- Solid filling under the steel skin of a workbench top. It backs the skin against hammer blows and gives clamps something to bear on.
- Datum: middle of its underside, x along the bench, y to the rear.
- The skin is folded down at both ends, 2,227.6 mm apart inside, and at the front, inner face at y = -323.8 mm. The folds have a 1.2 mm inside radius. At the rear the skin ends open at y = 325 mm. Its folded edges will be made to suit this piece's height, up to 30 mm.
- It rests on two rails, 60 mm wide, centred on y = ±260 mm, and on cross members between them.
- Eight 4.2 mm screws come up through the rails at x = ±270 and ±810 mm, and enter it by 14 mm.
- Load: 7,350 N, spread.
- Damp and oil reach the edges; adhesive between skin and core can seal them.
- 1,500 a year.

Plywood is the natural filling: it takes screws, deadens blows and comes in large flat sheets. The stock thickness of 22 mm is ample. Even without the cross members, the spread load would bend it to only about 1.7 MPa over the 460 mm between the rails.

It is sawn to 2,224 x 644 mm. That leaves 1.8 mm at the ends and the front, more than the folds' 1.2 mm inside radius, so the board seats flat against the skin. At the rear it stops 3 mm short of the skin's edge. The same gaps hold the adhesive that seals the cut edges against damp.

Eight pilot holes, 3 mm wide and 15 mm deep, meet the screws. They are 1 mm deeper than the screws reach and stop 7 mm below the top face, so nothing touches the skin. The board needs no other machining.

CAD program (FreeCAD, mm):

```python
"""Worktop core."""

import FreeCAD as App
import Part
from FreeCAD import Vector

FACE = 40
DEEP = 60
BAY = 500
DEPTH = 580
POST_X = [(BAY + FACE) * i for i in range(-2, 3)]
BAY_X = [x + (BAY + FACE) / 2 for x in POST_X[:-1]]
FRONT_Y, MID_Y, REAR_Y = DEEP / 2, DEPTH / 2, DEPTH - DEEP / 2
TOP_L = 2230
TOP_D = 650
CORE_T = 22                            # fills the skirts, so that hands and clamps bear on it
CORE_L, CORE_D = TOP_L - 6, TOP_D - 6
CORE_PILOT, CORE_PILOT_L = 3, 15

pilots = [
    Part.makeCylinder(CORE_PILOT / 2, CORE_PILOT_L, Vector(x, y - MID_Y, 0))
    for x in BAY_X
    for y in (FRONT_Y, REAR_Y)
]

core = Part.makeBox(CORE_L, CORE_D, CORE_T, Vector(-CORE_L / 2, -CORE_D / 2, 0)).cut(pilots)

result = core
Part.show(result)
```
